This is the motor shaft of a hollow robot joint, 100 a year. Distances run from the end at the reducer.

- 0 to 12: wave generator, bore 24 with two flats 22.6 apart, bonded on.
- 12 to 20: its hub, bore 25.1, which bears on the next bearing's inner ring and passes the thrust to it.
- 20 to 27: ball bearing 6805 (25 x 37 x 7).
- 36 to 51: magnet ring, bore 52, bonded on.
- 56 to 63: second 6805.
- 67.8 to 75.1: a stack of brake parts, bore 24.1 or more; its two washers are keyed by flats 22.7 apart, and a circlip holds the stack.
- 76.4 onward: encoder ring, bore 24 with flats 22.6 apart.
- 79: a fixed sensor face, not to be touched.

A tube of 18 mm outside diameter runs through the middle and turns far more slowly. The motor gives 3.0 N m, 4.3 at its peak, at up to 3000 rpm. The wave generator pushes toward the sensor with up to 260 N.

Bearings and centre tube leave little wall between them, so the shaft is steel: heat-treated 42CrMo4, turned, with both bearing journals ground to 25.01 mm for a light press.

The bore is 19 mm, 0.5 mm clear of the tube all round. At the end flats, 22.5 mm apart, 1.75 mm of wall remains. Taken as a plain ring of 22.5 over 19 mm, it sees 4.3 N m at about 4 MPa. Room decides the wall, not torque.

The ends are 23.98 mm, thinner than the journals, so the bearings slide over them. A 27.8 mm shoulder inside each bearing locates its inner ring. The magnets sit on a 51.96 mm drum against a 2 mm collar, which sets their place while the bond cures. The 0.1 mm of play at the flats is room for adhesive. A 22.9 mm groove takes the circlip, and the shaft ends at 78.4 mm, 0.6 mm short of the sensor.

The part in CadQuery (millimetres):

```python
"""Shoulder rotor shaft. Its end at the reducer lies at z = -26, and the sensor is toward +z."""

import cadquery as cq

LEAD_IN = 0.5
SLIP = 0.04
FLAT_PLAY = 0.1  # across the rotor shaft's flats; the bond fills it
PRESS = 0.01  # of a bearing ring: k5 on the shaft, N7 in the housing
CAM_PLAY = 0.02
STAR_T = 1.9
CLUTCH_T = 1.21
CLUTCH_SHIM = 0.5
END_PLATE, BEARING_LIP, PRELOAD_ROOM = 5, 1.2, 0.8
ENCODER_GAP = 0.6
HEAD_POST = 14

# The joint's origin is where the branch (+x) meets the axis; the output is at -z, the cap at +z.
nose = 85  # to the output face
hub_floor = 14
gear_body = (113, 45)  # diameter, length
gear_flange = (138, 12)
web = 15
stator = (115, 72, 15, 8)  # outside, bore, stack, end turns
rotor_bore = 52
bearing = (6805, 25, 37, 7)  # number, bore, outside, width
wire_tube = (18, 15)  # outside, bore
disc_spring = (25.4, 50, 1.25, 2.85, 2.45)  # bore, outside, thickness, free and fitted height
circlip = (22.9, 1.2, 3)  # DIN 471: groove, thickness, radial width

output_z = hub_floor - nose
flange_z = output_z + gear_body[1]
seat_z = flange_z + gear_flange[1]
journal_z = seat_z + 0.3
web_z = seat_z + web
stack_z = web_z + 1 + stator[3]
ledge_z = stack_z + stator[2] + stator[3] + 1
plate_z = ledge_z + END_PLATE
rear_bearing_z = plate_z - BEARING_LIP - PRELOAD_ROOM - bearing[3]
star_z = plate_z + 4
clutch_z = star_z - CLUTCH_T
spring_z = star_z + STAR_T + CLUTCH_T
shim_z = spring_z + disc_spring[4]
circlip_z = shim_z + CLUTCH_SHIM
head_z = plate_z + HEAD_POST
shaft_end_z = head_z - ENCODER_GAP
drive_d = bearing[1] - 1  # the shaft's ends, with two flats
drive_flats = bearing[1] - 2.4


def broken(points):
    """A profile in which each corner (r, z, c) has a chamfer of c."""
    out = []
    for before, point, after in zip(points[-1:] + points[:-1], points, points[1:] + points[:1]):
        corner = cq.Vector(*point[:2])
        if len(point) == 3:
            ends = [corner + (cq.Vector(*other[:2]) - corner).normalized() * point[2] for other in (before, after)]
        else:
            ends = [corner]
        out += [(round(p.x, 4), round(p.y, 4)) for p in ends]
    return out


def shaft_profile():
    """The hollow rotor shaft: wave generator, front bearing, magnet drum, rear bearing, slip clutch and encoder ring. Its journals are ground."""
    bore_r, end_r = wire_tube[0] / 2 + 0.5, (drive_d - CAM_PLAY) / 2
    journal_r, drum_r = (bearing[1] + PRESS) / 2, (rotor_bore - SLIP) / 2
    drum_end, shoulder_r = stack_z + stator[2], bearing[1] / 2 + 1.4
    return [
        (bore_r, shaft_end_z), (end_r, shaft_end_z, 0.3), (end_r, clutch_z),
        (journal_r, clutch_z, 0.15), (journal_r, rear_bearing_z), (shoulder_r, rear_bearing_z),
        (shoulder_r, drum_end), (drum_r, drum_end, LEAD_IN), (drum_r, stack_z),
        (drum_r + 1.5, stack_z), (drum_r + 1.5, stack_z - 2), (shoulder_r, stack_z - 2),
        (shoulder_r, web_z), (journal_r, web_z), (journal_r, journal_z, 0.2),
        (end_r, journal_z), (end_r, flange_z, 0.3), (bore_r, flange_z),
    ]


def shaft_groove():
    """For the circlip: diameter, from, to."""
    return circlip[0], circlip_z - 0.1, circlip_z + circlip[1]


def make_rotor_shaft():
    shaft = (
        cq.Workplane("XZ")
        .polyline(broken(shaft_profile()))
        .close()
        .revolve(360, (0, 0, 0), (0, 1, 0))
    )

    root, z0, z1 = shaft_groove()
    groove = (
        cq.Workplane("XY", origin=(0, 0, z0))
        .circle(bearing[2] / 2)
        .circle(root / 2)
        .extrude(z1 - z0)
    )
    shaft = shaft.cut(groove)

    flat_y = (drive_flats - FLAT_PLAY) / 2 + 2
    for z0, z1 in ((flange_z, journal_z), (clutch_z, shaft_end_z)):
        flats = (
            cq.Workplane("XY", origin=(0, 0, z0))
            .pushPoints([(0, -flat_y), (0, flat_y)])
            .rect(bearing[2], 4)
            .extrude(z1 - z0)
        )
        shaft = shaft.cut(flats)
    return shaft


result = make_rotor_shaft()
```
